- One bracket design for two jobs at the ends of a mobile robot's base: it holds a depth camera (90 × 25 × 25 mm, 72 g) at the front and a charging contact block (80 × 28 × 35 mm, 90 g) at the rear.
- Datum: top of the floor plate, and the upright plane on which the unit's back rests.
- Both units have two M3 threads, 6 mm deep, 45 mm apart and 44 mm above the floor plate.
- The floor plate has two M4 threads, also 45 mm apart, 22 mm behind the datum plane.
- Load: allow 50 N pushed inward by the dock at the height of the contacts.
- Indoors, some dust. 100 a year.

Both units share a hole pattern, so one plain angle does both jobs. It is laser-cut from 3 mm S235, bent once and powder coated; at 100 a year that needs no tool.

The upright is 70 mm wide and 58 mm high, which backs either unit over its full height. The foot runs 32 mm inward, leaving almost 8 mm of metal behind its two 4.5 mm holes. The upright's holes are 3.4 mm.

The dock's push bends the upright just above the bend: 50 N × 38 mm = 1.9 N m on a section of 70 × 3 mm, or 18 MPa. The foot bends too, as far as its screws, and together they let the contacts move by about 0.1 mm.

The inside bend radius equals the thickness, 3 mm, and the foot's holes lie well clear of it, so they stay round.

The model, in build123d:

```python
"""Sensor bracket."""

from collections import namedtuple
from build123d import *

PITCH = {2: 0.4, 2.5: 0.45, 3: 0.5, 4: 0.7, 5: 0.8, 6: 1, 8: 1.25, 10: 1.5, 12: 1}
TAP_DRILL = {2: 1.6, 2.5: 2.05, 3: 2.5, 4: 3.3, 5: 4.2, 6: 5, 8: 6.8, 10: 8.5, 12: 11}
CLEAR = {2: 2.4, 2.5: 2.9, 3: 3.4, 4: 4.5, 5: 5.5, 6: 6.6, 8: 9, 10: 11}
Y = Vector(0, 1, 0)
Z = Vector(0, 0, 1)
BOTH = (1, -1)  # either side of the bracket's middle
SKIRT_Z = 48
WINDOW_Z = 92
BRACKET = (70, 32, 58)
BRACKET_T = 3
BRACKET_HOLES = (22.5, 22)
CUT = Mode.SUBTRACT
Bore = namedtuple("Bore", "at along d depth tap blind sink ream", defaults=(False, False, 0, False))


def prism(outline, z, on=Plane.XY, grow=0.0, mode=Mode.ADD):
    """Extrudes an outline of (u, v) or (u, v, corner radius) from z[0] to z[1] along the plane's normal."""
    with BuildSketch(on.offset(z[0])) as plan:
        with BuildLine():
            Polyline([p[:2] for p in outline], close=True)
        make_face()
        for u, v, radius in (p for p in outline if len(p) > 2):
            fillet(plan.vertices().sort_by_distance((u, v, 0))[0], radius)
        if grow:
            offset(amount=grow, kind=Kind.INTERSECTION)
    extrude(plan.sketch, z[1] - z[0], dir=on.z_dir, mode=mode)


def drill_depth(hole):
    """A blind thread is drilled two pitches deeper than it is tapped, a blind reamed hole 1 deeper."""
    return hole.depth + hole.blind * (2 * PITCH[hole.d] if hole.tap else 1.0 * hole.ream)


def drill_size(hole):
    return TAP_DRILL[hole.d] if hole.tap else round(hole.d - 0.2 * hole.ream, 1)


def drill(holes):
    """Cuts plain, tapped, reamed and countersunk holes; blind ones end in the drill's point."""
    tools = []
    for h in holes:
        r, core, deep = h.d / 2, drill_size(h) / 2, drill_depth(h)
        mouth = [(h.sink / 2 + 0.5, -0.5), (r, h.sink / 2 - r)] if h.sink else [(r, -0.5)]
        floor = [(core, h.depth), (core, deep)] * (deep > h.depth) + [(0, deep + 0.6 * core * h.blind)]
        side = Wire.make_polygon([(u, 0, v) for u, v in [(0, -0.5), *mouth, (r, h.depth), *floor]])
        tools.append(Plane(Vector(h.at), z_dir=h.along) * Solid.revolve(Face(side), 360, Axis.Z))
    add(tools, mode=CUT)


def about(middle, size):
    return middle - size / 2, middle + size / 2


(width, foot, high), t = BRACKET, BRACKET_T
with BuildPart() as bracket:
    prism([(0, high), (0, 0, 2 * t), (foot, 0), (foot, t), (t, t, t), (t, high)], about(0, width), Plane.YZ)
    drill([Bore((i * BRACKET_HOLES[0], BRACKET_HOLES[1], 0), Z, CLEAR[4], t) for i in BOTH])
    drill([Bore((i * BRACKET_HOLES[0], 0, WINDOW_Z - SKIRT_Z), Y, CLEAR[3], t) for i in BOTH])

result = bracket.part
```
